Container for 50 kg of granules, 0.8 kg/L, on a spreading drone. It drops into a square frame from above.

Datum: the frame's centre, mid-height; y aft, z up.
- Frame opening: ±213 mm both ways; frame top z = 30. Plates across its rear corners leave only |x| + y up to 354 mm free.
- Supports meet it from below at z = 42, x = ±228, y = -94 and 120. Each has two M4 screws at x = ±225.5, 24 mm apart.
- The battery ahead fills x = ±135 back to y = -83, from z = -230 to 96, and lifts out upward. The nose cover ends at y = -128, z = 122.
- Below, the spreader's collar takes a 100 mm round outlet at y = 95, sealing at z = -578. Three M4 screws enter it from the side at z = -561, at 90, 198 and 342° from +x toward +y.
- A 20 mm cross tube lies at y = 0, z = -575.
- On top, a separate threaded neck needs a 191 mm hole at y = 45, z = 122.
- A connector block hangs at the lower front on two M4 screws, 88 mm apart.
- A cable channel in the roof, at x = -120, takes clips on two M4 screws, at y = 50 and -38.
- Sun, fertiliser; 200 a year.

63 L must pass a 426 mm opening, so the bin is 416 mm wide and tapers toward its foot. Above the frame it widens into shoulders 482 mm across, which rest on the supports and add volume. In all it holds about 72 L.

Rotational moulding makes this hollow shape in one piece, and its mould is cheap enough for 200 a year. HDPE stands fertiliser, in a grade stabilised against sunlight. The process asks for an even wall, 3 mm here, and generous outside edges, 8 mm on the main body.

The front is recessed round the battery, with a ledge below it. Three shallow flutes stiffen the front wall, and hollows under the shoulders are hand holds. The outlet is moulded shut and cut off flat where it seals; the filler hole is routed. Rivet nuts carry all the screws, since thin HDPE holds no thread. The roof also has a shallow channel for a cable; its two holes take closed, sealed rivet nuts, which keep the rain out.

The floor slopes about 30° at the front and sides, so complete emptying needs a test.

The part in build123d (millimetres):

```python
"""Hopper."""

import functools
import math
from typing import NamedTuple
from build123d import *

FRAME_HALF = 243
MEMBER_W = 30
MEMBER_AT = FRAME_HALF - MEMBER_W / 2
DRAFT = 1
COVER_REAR = -128
COVER_TOP = 122
WELL = (143, -208)
HOPPER_WALL, HOPPER_EDGE, MOUTH_EDGE, NECK_ROOT = 3, 8, 5.5, 3
BIN_HALF, BIN_FRONT, BIN_FOOT, BIN_DRAFT = 208, -104, -464, 4.5
WELL_BACK, FLUTES, FLUTE_R = (-74, -256), (-112, 0, 112), 24
HEAD_HALF, HEAD_FRONT, HEAD_REAR, HEAD_Z = 241, COVER_REAR + 4, 225, (42, COVER_TOP)
FILLER_Y = 45
FILLER_D = 200
FILLER_MOUTH = 191
GASKET_GAP = 2
CHANNEL, CHANNEL_NUTS = (-120, 62, 14, 4), (50, -38)  # the cable channel in the top: x, its end, width and depth; the closed nuts for its clips
NECK_Y, NECK_D, NECK_Z = 95, 100, (-580, -546)
NECK_TRIM = 5  # the neck is moulded shut, so far below the spreader's seat, and cut off on its gasket
COLLAR_SCREWS = (90, 198, 342)
COLLAR_SCREW_Z = 19
THROAT = NECK_D / 2 + 6  # half the flat round the neck
JUNCTION_AT, JUNCTION_SCREW = 20, 44
CELLS_Y = (-94, 120)
FOOT_SCREW = (12, 2.5)
PITCH = {3: 0.5, 4: 0.7, 5: 0.8, 6: 1, 8: 1.25}
RIVET_NUTS = {3: (5, 8, 0.8, 6.9, 3.7), 4: (6, 6.9, 0.5, 8.7, 4.5)}  # blind rivet nuts as set: hole, head, its height, depth, thread length
X, Y, Z = Vector(1, 0, 0), Vector(0, 1, 0), Vector(0, 0, 1)


class Bore(NamedTuple):
    """A hole from a point on the surface. kind: drill, ream, tap (blind) or tap through."""
    at: tuple
    along: Vector
    d: float
    depth: float
    kind: str = "drill"
    sink: float = 0
    fine: float = 0

    @property
    def pitch(self):
        return self.fine or PITCH[self.d]

    @property
    def core(self):
        return round(self.d - self.pitch, 2) if "tap" in self.kind else self.d

    @property
    def drilled(self):
        return self.depth + 2 * self.pitch if self.kind == "tap" else self.depth


def drill(bores):
    """Takes the holes out of the part that is being built; blind threads end in the drill's point."""
    cutters = []
    for b in bores:
        mouth = Plane(b.at, z_dir=b.along)
        cutters.append(Solid.make_cylinder(b.d / 2, b.depth, mouth))
        if b.kind == "tap":
            cutters.append(Solid.make_cylinder(b.core / 2, b.drilled, mouth))
            cutters.append(Solid.make_cone(b.core / 2, 0, 0.3 * b.core, mouth.offset(b.drilled)))
        if b.sink:
            cutters.append(Solid.make_cone(b.sink / 2, 0, b.sink / 2, mouth))
    add(cutters, mode=Mode.SUBTRACT)


def contour(*corners):
    """A face through the corners (x, y); a third number rounds that corner."""
    points, edges, ends = [Vector(c[0], c[1]) for c in corners], [], []
    for k, (corner, p) in enumerate(zip(corners, points)):
        back, on = (points[k - 1] - p).normalized(), (points[(k + 1) % len(points)] - p).normalized()
        radius, half = corner[2] if len(corner) > 2 else 0, math.radians(back.get_angle(on)) / 2
        ends.append((p + back * radius / math.tan(half), p + (back + on).normalized() * radius * (1 / math.sin(half) - 1), p + on * radius / math.tan(half)) if radius else (p, None, p))
    for (start, middle, end), (following, _, _) in zip(ends, ends[1:] + ends[:1]):
        if middle is not None:
            edges.append(Edge.make_three_point_arc(start, middle, end))
        if (following - end).length > 1e-5:
            edges.append(Edge.make_line(end, following))
    return Face(Wire(edges))


def rod(d, at, along, length, mode=Mode.ADD):
    add(Solid.make_cylinder(d / 2, length, Plane(at, z_dir=along)), mode=mode)


def slope(view, a, b):
    """A bounding plane that shows as the line from a to b in the view "xy", "xz" or "yz"; the solid lies to its left."""
    u, v = ({"x": X, "y": Y, "z": Z}[c] for c in view)
    return u * a[0] + v * a[1], u * (b[1] - a[1]) - v * (b[0] - a[0])


def facet(a, b, c):
    """A bounding plane through three points that run counter-clockwise seen from outside."""
    a, b, c = Vector(a), Vector(b), Vector(c)
    return a, (b - a).cross(c - a)


def leaning(planes, level, draft=DRAFT, pull=Z):
    """The bounding planes with draft: they keep their place at that level, and close in along the pull."""
    return [(point + pull * (level - point.dot(pull)), normal.normalized() + pull * math.tan(math.radians(draft))) for point, normal in planes]


def faceted(planes, inset=0, edge=0):
    """The convex body inside the planes and their mirror images in x, less a wall of inset, its edges rounded."""
    with BuildPart() as body:
        Box(2000, 2000, 2000)
        for point, normal in planes:
            for s in (1, -1) if abs(normal.X) > 1e-9 else (1,):
                n = Vector(s * normal.X, normal.Y, normal.Z).normalized()
                split(bisect_by=Plane(Vector(s * point.X, point.Y, point.Z) - n * (edge if edge > max(inset, 0) else inset), z_dir=n), keep=Keep.BOTTOM)
        if edge > max(inset, 0):
            offset(amount=edge - inset, kind=Kind.ARC)
    return body.part


def polar(r, angle):
    return r * math.cos(math.radians(angle)), r * math.sin(math.radians(angle))


def battery_well(grow):
    """The recess in the hopper's front; it ends in a ledge under the pack."""
    back, floor = WELL_BACK
    planes = [slope("xz", (WELL[0] + 1, floor), (WELL[0] + 4, COVER_TOP)), slope("yz", (back - 2, floor), (back, COVER_TOP)), slope("yz", (BIN_FRONT, floor), (back - 2, floor + 8)), (Y * -260, -Y), (Z * 260, Z)]
    return faceted(planes, -grow, 12)


def welled(planes, inset):
    """One of the hopper's convex bodies, with the battery well in it and that well's mouth rounded."""
    with BuildPart() as body:
        add(faceted(planes, inset, HOPPER_EDGE))
        add(battery_well(inset), mode=Mode.SUBTRACT)
        fillet(body.edges(Select.NEW), MOUTH_EDGE - inset)
    return body.part


@functools.cache
def hopper_body(inset):
    """The hopper as a solid; with an inset, the room inside."""
    (seat, top), low, throat = HEAD_Z, BIN_HALF - BIN_DRAFT, THROAT
    front, cone, rear_cut = BIN_FRONT + BIN_DRAFT, NECK_Z[1], 67
    bin_ = [slope("xz", (low, BIN_FOOT), (BIN_HALF, seat)), slope("yz", (low, BIN_FOOT), (BIN_HALF, seat)), slope("yz", (BIN_FRONT, seat), (front, BIN_FOOT)), (Z * 80, Z), (Z * cone, -Z),
            facet((BIN_HALF, BIN_HALF - rear_cut, seat), (low, low - rear_cut, BIN_FOOT), (low - rear_cut, low, BIN_FOOT)),
            slope("xz", (throat, cone), (low, BIN_FOOT + 4)), slope("yz", (NECK_Y + throat, cone), (low, BIN_FOOT + 4)), slope("yz", *CHIN),
            facet((low, low - rear_cut, BIN_FOOT + 8), (throat * 0.75, NECK_Y + throat * 0.75, cone), (low - rear_cut, low, BIN_FOOT + 6))]
    shoulders = [(X * HEAD_HALF, X), (Y * HEAD_REAR, Y), (Y * HEAD_FRONT, -Y), (Z * seat, -Z), (Z * (top - 1), Z), slope("yz", (HEAD_REAR, 105), (12, top - 1)),
                 facet((HEAD_HALF, COVER_REAR, 103), (HEAD_HALF, HEAD_REAR, 90), (217, COVER_REAR, top - 1)), slope("xy", (HEAD_HALF, HEAD_REAR - 18), (HEAD_HALF - 18, HEAD_REAR))]
    crown = [(Z * top, Z), (Z * 70, -Z), slope("xz", (178, 100), (148, top)), (X * 185, X), slope("yz", (HEAD_REAR - 2, 102), (192, top)), (Y * (HEAD_REAR - 2), Y), (Y * (FILLER_Y - FILLER_D / 2 - 13), -Y)]
    rim = [(X * BIN_HALF, X), (Y * BIN_HALF, Y), (Y * BIN_FRONT, -Y), slope("xy", (BIN_HALF, BIN_HALF - rear_cut), (BIN_HALF - rear_cut, BIN_HALF))]
    gusset = [*leaning(rim, seat - 6, -45), (Z * (seat - 18), -Z), (Z * (seat + 19), Z)]
    with BuildPart() as body:
        for lump in (bin_, shoulders, gusset):
            add(welled(lump, inset))
        add(faceted(crown, inset, HOPPER_EDGE))
        for x in FLUTES:  # shallow flutes stiffen the front
            rod(2 * (FLUTE_R + inset), (x, front + 3.5 - FLUTE_R, BIN_FOOT - 20), Vector(0, -BIN_DRAFT, seat - BIN_FOOT), 260, Mode.SUBTRACT)
        grip = faceted([(X * 40, X), (Y * 34, Y), (Y * -66, -Y), (Z * 60, Z), (Z * 20, -Z)], -inset, 6)
        with Locations(*[(s * (BIN_HALF + 52), 0, 0) for s in (1, -1)]):  # hand holds
            add(grip, mode=Mode.SUBTRACT)
        fillet(body.edges(Select.NEW), MOUTH_EDGE - inset)
        x, end, width, depth = CHANNEL
        channel = [*leaning([(X * width / 2, X), (Y * end, Y)], top - depth, -20), (Y * -100, -Y), (Z * (top - depth), -Z), (Z * (top + 20), Z)]
        with Locations((x, 0, 0)):
            add(faceted(channel, -inset, 3), mode=Mode.SUBTRACT)
        r, root, end, flare = NECK_D / 2 - inset, cone + inset, NECK_Z[0] - NECK_TRIM + inset, NECK_ROOT + inset
        neck = contour((0, root + 8), (r + flare + 0.1, root + 8), (r + flare + 0.1, root), (r, root, flare), (r, end, MOUTH_EDGE - inset), (0, end))
        revolve(Plane.XZ.offset(-NECK_Y) * neck, Axis((0, NECK_Y, 0), Z))
    return body.part


CHIN = ((BIN_FRONT + BIN_DRAFT, BIN_FOOT), (NECK_Y - THROAT, NECK_Z[1]))
CHIN_PLACE = Pos(0, *CHIN[0]) * Rot(math.degrees(math.atan2(CHIN[1][1] - CHIN[0][1], CHIN[1][0] - CHIN[0][0])), 0, 0) * Pos(0, JUNCTION_AT, 0)
HOPPER_MOUTH = Bore((0, FILLER_Y, HEAD_Z[1]), -Z, FILLER_MOUTH, HOPPER_WALL + 1)
HOPPER_NUTS = [*[Bore(tuple((CHIN_PLACE * Pos(s * JUNCTION_SCREW, 0, 0)).position), Plane(CHIN_PLACE).z_dir, RIVET_NUTS[4][0], 5) for s in (1, -1)],
               *[Bore(tuple(Vector(*polar(NECK_D / 2, angle), COLLAR_SCREW_Z) + Vector(0, NECK_Y, NECK_Z[0])), Vector(polar(-1, angle)), RIVET_NUTS[4][0], 5) for angle in COLLAR_SCREWS],
               *[Bore((s * (MEMBER_AT - FOOT_SCREW[1]), y + t * FOOT_SCREW[0], HEAD_Z[0]), Z, RIVET_NUTS[4][0], 5) for s in (1, -1) for y in CELLS_Y for t in (1, -1)]]
CHANNEL_HOLES = [Bore((CHANNEL[0], y, HEAD_Z[1] - CHANNEL[3]), -Z, RIVET_NUTS[4][0], 5) for y in CHANNEL_NUTS]

with BuildPart() as hopper:
    add(hopper_body(0))
    add(hopper_body(HOPPER_WALL), mode=Mode.SUBTRACT)
    split(bisect_by=Plane.XY.offset(NECK_Z[0] + GASKET_GAP), keep=Keep.TOP)
    drill([HOPPER_MOUTH, *HOPPER_NUTS, *CHANNEL_HOLES])

result = hopper.part
```
